- Job: keeps the inner rings of two ball bearings apart on the upright spindle of a camera head, so that a nut can clamp them.
- Datum: upper face of the lower bearing, z = 0.
- Spindle journal: 10 mm diameter.
- Bearings: 10 × 22 × 6 mm; inner rings 13.8 mm outside.
- Between the outer rings: a housing web from z = 0 to 4.4 mm, bored 18.5 mm, then a wave washer that must work at 0.6 mm high.
- The spindle and inner rings stand still while the web turns round them.
- Load: nut clamp, taken as 3 kN at most. Dry, greased surroundings.
- 20,000 a year.

The length does the work. The web's 4.4 mm plus the washer's 0.6 mm makes 5.0 mm. Longer, and the washer loses preload; shorter, and it is crushed.

A plain ring turned from free-cutting steel bar and faced to length is enough. The bore is 10.1 mm, which slides over the journal with 0.1 mm of play, since the clamped faces do the locating. The outside is 12.5 mm. That keeps it inside the 13.8 mm inner rings, so it can't touch a shield, and 3 mm clear of the web all round.

The section is π/4 × (12.5² − 10.1²) = 43 mm², so 3 kN gives 70 MPa, low for this steel. There are no chamfers or steps, and either end can go in first.

The part in FreeCAD (millimetres):

```python
"""Bearing spacer."""

import FreeCAD as App
import Part
from FreeCAD import Vector

JOURNAL_D = 10
PAN_BEARING_W = 6
LOWER_BEARING_Z = 26.5
UPPER_BEARING_Z = 37.5
SPACER_D = 12.5
SPACER_Z = LOWER_BEARING_Z + PAN_BEARING_W
SPACER_L = UPPER_BEARING_Z - SPACER_Z


def ring(bore, outside, length):
    return Part.makeCylinder(outside / 2, length).cut(Part.makeCylinder(bore / 2, length))


spacer = ring(JOURNAL_D + 0.1, SPACER_D, SPACER_L)

result = spacer
Part.show(result)
```
